The front right arm of a folding drone carries a motor and swings 112° back. Datum: hinge pin's axis, z 0 at the knuckle's underside, x outward, y ahead, mm.

Hinge: 2.94 pin ending at z 10.8, with a 4 mm screw head on it. Lug face at z −1.8, carrying a 6.9 cam seat and two stops, radii 3.5 to 6, at 14 to 52° and opposite. A 6.7 cam, its ears 1.8 wide and 9 over the tips at −148°, has its top at z 2.5 and lifts 1.5. Its spring is 6.5 across, 6.9 long fitted, 25 to 48 N. The knuckle swings in a pocket of frame and belly cover that spans z −0.4 to 12.3.

Motor: 15.7 base, three M1.6 on 9, at (82.6, −2.6, −1.2), leaning 7° out, 10° ahead; 1.4 N, 16 N mm; plug 10.4 × 2.

A screwed cover closes the underside from x 8.5, z 2.4, falling 0.161 per mm. Its leg, at (87, −4.6), is one of four feet on which the 215 g drone lands. Five leads run inside. 100,000 yearly.

Thrust bends the hinge with 1.4 × 82.6 = 116 N mm, the drone's weight on this one leg with 2.1 × 87 = 183 N mm, and a hard landing with more, which drop tests must settle. The arm must also stay light and stiff, so it is glass-filled nylon with 0.9 mm walls. It is a trough open below: leads are laid in, and the mould pulls straight.

The top falls 0.2 mm per mm toward the low motor seat, which is 1.3 mm thick and has a slot for the plug.

In the knuckle, a 7 mm chamber ends at z 9.4, where the fitted spring needs its seat. Keyways guide the cam's ears. Above it a 3 mm bore runs on the pin. Below, two 28° dogs run round the cam seat as the second bearing and meet the lug's stops when the arm is open.

The screw's head bears on the heel's side only, so the spring takes up the play the way thrust and landings do. Two cored bosses at x 24 and 58 take the cover's screws.

The part in CadQuery (millimetres):

```python
"""Front right arm."""

import math
import cadquery as cq

BOSS_D = 3.6
PILOT_D = 1.35
LEAD_IN = 0.3  # the chamfer on spigots, pegs and bores
SHUT_OFF = 3.2
ARM_PLUG_W = 10.4
ARM_PLUG_T = 2
KNUCKLE_H = 11.8
LUG_FACE = -1.8
PIN_D = 3
PIN_SEAT = 10.8
PIN_HEAD_D = 4
CAM_D, CAM_T, CAM_FLOOR, NOSE_H, NOSE_LAND, EAR_R, EAR_W, EAR_ANGLE = 7, 1.2, -0.8, 1.7, 3, 4.5, 1.8, -148
VALLEYS, CAM_BIAS, STEEP, STEEP_ARC, GENTLE = 140, 10, 2.5, 26, 1.15  # the ramps rise so many mm a radian: steeply from a valley, then gently to the crest
CAM_Z = CAM_FLOOR + STEEP * math.radians(CAM_BIAS) + NOSE_H
CREST_Z = CAM_FLOOR + STEEP * math.radians(STEEP_ARC) + GENTLE * math.radians(VALLEYS / 2 - NOSE_LAND - STEEP_ARC - 1)
CAM_LIFT, CHAMBER_TOP = CREST_Z + NOSE_H - CAM_Z, 9.4
DOG_R, DOG_PLAY, NOTCH_H, COLLAR_H = 6, 0.1, 7, 2.2
DOG, WALL, DROOP, UNDER = 28, 0.9, 0.2, 0.161
SEAT, LEAN, POD = (82.6, -2.6, -1.2), (7, 10), (80, -4.9)
SCREWS, MIDDLE = (24, 58), -1.6
SEAM, SKIRT, NOTCH = ((15.6, 5), (9.8, -2), (3.2, -8)), (80.8, -4.8), (-150, 6.9, 5.8)
PLAN = [(-11.3, -7.7, 3.4), (67.2, -7.4, 6), (74, -16.5, 11), (86, -16.5, 11), (93.5, -8.6, 5),
        (95.4, 0, 3.6), (83, 8.6, 10.5), (72.6, 4, 8), (5.3, 4.6, 7), (-2.5, 8, 6)]
ARM_EDGE_R = 3
COVER_X = 8.5
COVER_H = 2.4
SEAT_D = 16.8
SEAT_T = 1.3
SEAM_W, SEAM_DEPTH, SKIRT_D = 0.5, 0.45, 19  # the seam at an arm's root; the blend from its motor seat down to its pod
MOTOR_PCD = 9


def outline(plane, corners, inset=0):
    """An outline of straights and arcs, anticlockwise through corners (x, y, radius), drawn in by inset."""
    points = [cq.Vector(x, y, 0) for x, y, _ in corners]
    bends = []
    for k, point in enumerate(points):
        into = (point - points[k - 1]).normalized()
        out = (points[(k + 1) % len(points)] - point).normalized()
        turn, radius = math.atan2(into.cross(out).z, into.dot(out)), corners[k][2]
        inward = cq.Vector(-(into + out).y, (into + out).x, 0).normalized()
        corner = point + inward * (inset / math.cos(turn / 2))
        radius = radius and max(radius - math.copysign(1, turn) * inset, 0.3)
        reach = radius * abs(math.tan(turn / 2))
        bends.append((corner - into * reach, corner + out * reach, radius))
    path = plane.moveTo(bends[-1][1].x, bends[-1][1].y)
    for start, end, radius in bends:
        path = path.lineTo(start.x, start.y)
        if radius:
            path = path.tangentArcPoint((end.x, end.y), relative=False)
    return path.close()


def peg(at, d, z0, z1, draft=0.6):
    """A round boss or core pin, d across at z0 and narrowing toward z1."""
    length, base, way = abs(z1 - z0), cq.Vector(at[0], at[1], z0), cq.Vector(0, 0, math.copysign(1, z1 - z0))
    if draft:
        return cq.Workplane(obj=cq.Solid.makeCone(d / 2, d / 2 - length * math.tan(math.radians(draft)), length, base, way))
    return cq.Workplane(obj=cq.Solid.makeCylinder(d / 2, length, base, way))


def boss(at, tip, root, d=BOSS_D):
    """A boss d across at its tip, widening toward its root."""
    return peg(at, d + 2 * abs(root - tip) * math.tan(math.radians(0.6)), root, tip)


def lead_in(at, d, mouth, way):
    """The chamfer at the mouth of a hole d across, which runs up (way 1) or down (-1) from there."""
    return peg(at, d + 2 * LEAD_IN, mouth, mouth + way * (LEAD_IN + 0.05), 45)


def pilot(at, mouth, floor):
    """The cored hole for a tapping screw."""
    return peg(at, PILOT_D + 0.04, mouth, floor, 0.55)


def sector(inner, outer, start, angle, z0, z1):
    """A piece of a ring about z, from start through angle."""
    return (
        cq.Workplane("XZ")
        .moveTo(inner, z0)
        .rect(outer - inner, z1 - z0, centered=False)
        .revolve(angle, (0, 0, 0), (0, 1, 0))
        .rotate((0, 0, 0), (0, 0, 1), start)
    )


def arm_top(x):
    return KNUCKLE_H - DROOP * max(x - 7, 0)


def arm_split(x):
    """The height at which an arm and its cover meet."""
    return COVER_H - UNDER * (x - COVER_X)


def seat_plane():
    """The face on which a motor stands, in its arm's frame."""
    along, across = (math.tan(math.radians(angle)) for angle in LEAN)
    return cq.Plane(origin=SEAT, xDir=(1, 0, -along), normal=(along, across, 1))


def below_arm():
    """All under an arm's lower edge."""
    return (
        cq.Workplane("XZ")
        .polyline([(-50, -50), (130, -50), (130, arm_split(130)), (COVER_X, COVER_H), (COVER_X, 0), (-50, 0)])
        .close()
        .extrude(50, both=True)
    )


def arm_body(inset=0):
    """An arm's outer body with its motor seat, or a room inset from it; it runs on below the arm's lower edge."""
    low = min(arm_split(95), 0) - 4
    body = outline(cq.Workplane(origin=(0, 0, low)), PLAN, inset - 0.1).extrude(KNUCKLE_H + 1 - low, taper=0.7)
    above = outline(cq.Workplane("XZ"), [
        (-20, KNUCKLE_H - inset, 0), (7 - inset * DROOP / 2, KNUCKLE_H - inset, 30),
        (110, arm_top(110) - inset, 0), (110, 30, 0), (-20, 30, 0),
    ] if not inset else [
        (-20, KNUCKLE_H - inset, 0), (7 - inset * DROOP / 2, KNUCKLE_H - inset, 30 - inset),
        (110, arm_top(110) - inset, 0), (110, 30, 0), (-20, 30, 0),
    ]).extrude(50, both=True)
    body = body.cut(above)
    roof = body.faces().filter(lambda face: face.normalAt().z > 0.9)
    body = roof.edges("not |Y").fillet(ARM_EDGE_R - inset)

    x, y, z = SEAT
    sink = inset * SEAT_T / WALL
    over_seat = cq.Workplane(seat_plane()).workplane(offset=-sink).rect(30, 30).extrude(10)
    body = body.union(peg((x, y), SEAT_D - 2 * inset, z - 6, z + 4).cut(over_seat))

    foot = cq.Plane(origin=(*SKIRT, arm_top(SKIRT[0]) - 1 - inset), xDir=(1, 0, -DROOP), normal=(DROOP, 0, 1))
    bottom = cq.Workplane(foot).circle(SKIRT_D / 2 - inset).val()
    rim = cq.Workplane(seat_plane()).workplane(offset=-0.3 - sink).circle(SEAT_D / 2 - 0.7 - inset).val()
    return body.union(cq.Workplane(obj=cq.Solid.makeLoft([bottom, rim], True)))


def motor_screws():
    return [(MOTOR_PCD / 2 * math.cos(math.radians(120 * k)), MOTOR_PCD / 2 * math.sin(math.radians(120 * k))) for k in range(3)]


def cover_screws():
    """Where the screws of an arm's cover bear: x, y, z."""
    return [(x, MIDDLE, round(arm_split(x) - 0.3, 1)) for x in SCREWS]


def lead_notch():
    """The gap in the knuckle's wall by which the leads leave for the body: so wide, and from so far out."""
    angle, width, start = NOTCH
    return (
        cq.Workplane()
        .center(start + 4.5, 0)
        .rect(9, width)
        .extrude(NOTCH_H, taper=SHUT_OFF)
        .rotate((0, 0, 0), (0, 0, 1), angle)
    )


def root_seam(width, depth):
    """The seam across an arm's root, or the rib behind it; it is a groove in one moulding"""
    arc = cq.Edge.makeThreePointArc(*(cq.Vector(x, y, 0) for x, y in SEAM))
    centre, radius = arc.arcCenter(), arc.radius()
    # The ring crosses the arm only at its root
    band = (
        cq.Workplane(origin=(centre.x, centre.y, KNUCKLE_H + 1 - 5))
        .circle(radius + width / 2)
        .circle(radius - width / 2)
        .extrude(5)
    )
    return band.cut(arm_body(depth))


def keyways():
    """The slots in which the cam's ears slide, each with a ramp at its mouth that turns the cam up out of its valley as the arm goes on."""
    half, top = EAR_W / 2 + 0.05, CAM_Z + CAM_T + CAM_LIFT + 0.4
    slot = (
        cq.Workplane("YZ", origin=(2, 0, 0))
        .polyline([(-half, 0), (half + 0.9, 0), (half, 1.2), (half, top), (-half, top)])
        .close()
        .extrude(EAR_R + 0.25 - 2)
    )
    return [slot.rotate((0, 0, 0), (0, 0, 1), EAR_ANGLE + turn) for turn in (0, 180)]


def right_arm():
    # the barrel for cam and spring, and the cover's bosses
    fittings = peg((0, 0), CAM_D + 2.3, KNUCKLE_H, -1)
    fittings = fittings.union(
        cq.Workplane()
        .polyline([(-13, -1.6), (DOG_R + 0.1, -1.6), (DOG_R + 0.1, 10), (-13, 10)])
        .close()
        .extrude(KNUCKLE_H + 1, taper=0.7)
        .mirror("XY")
        .translate((0, 0, KNUCKLE_H))
    )
    for x, y, z in cover_screws():
        fittings = fittings.union(boss((x, y), z + 1, KNUCKLE_H))
    fittings = fittings.union(root_seam(SEAM_W + 2, WALL + SEAM_DEPTH))

    part = arm_body().cut(arm_body(WALL).cut(fittings))
    part = part.cut(below_arm()).cut(root_seam(SEAM_W, SEAM_DEPTH))
    part = part.cut(sector(9.1, 10.1, -112, 26, arm_split(80), KNUCKLE_H).translate((*POD, 0)))  # a vent in the pod's rear shoulder

    # Stop dogs, which also run on the cam seat as the lower bearing, and the chamber with its keyways
    for turn in (0, 180):
        part = part.union(sector(CAM_D / 2, DOG_R, turn - DOG / 2, DOG, LUG_FACE + DOG_PLAY, 0))
    part = part.cut(lead_in((0, 0), PIN_HEAD_D + 0.5, KNUCKLE_H, -1))
    for tool in (peg((0, 0), CAM_D, 0, CHAMBER_TOP, 0.5), lead_in((0, 0), CAM_D, LUG_FACE + DOG_PLAY, 1), *keyways(), lead_notch()):
        part = part.cut(tool)
    part = part.cut(peg((0, 0), PIN_D, CHAMBER_TOP, PIN_SEAT, 0)).cut(lead_in((0, 0), PIN_D, CHAMBER_TOP, 1))

    # The screw's head bears on the heel's side only, so that the spring takes up the bearings' play the way that thrust and landings do
    pocket = peg((0, 0), PIN_HEAD_D + 0.5, PIN_SEAT - 0.15, KNUCKLE_H + COLLAR_H, 0)
    part = part.cut(pocket.cut(cq.Workplane(origin=(-3, 0, PIN_SEAT - 1)).rect(4.8, 6).extrude(1)))

    # Holes for the cover's screws and the motor's screws, shaft and leads, all cored along z
    for x, y, z in cover_screws():
        part = part.cut(pilot((x, y), z + 1, z + 5.6))
    for at, d in (*((at, 2) for at in motor_screws()), ((0, 0), 4.4)):
        x, y, z = seat_plane().toWorldCoords((*at, -SEAT_T / 2)).toTuple()
        part = part.cut(peg((x, y), d, z - 1.5, z + 1.5, 0))
    plug = (
        cq.Workplane(origin=(x + 3 - ARM_PLUG_W / 2, y, z - 3))
        .rect(ARM_PLUG_W + 0.2, ARM_PLUG_T + 0.5)
        .extrude(5.5)
        .edges("|Z")
        .fillet(0.5)
    )
    return part.cut(plug)  # passes the motor's plug


result = right_arm()
```
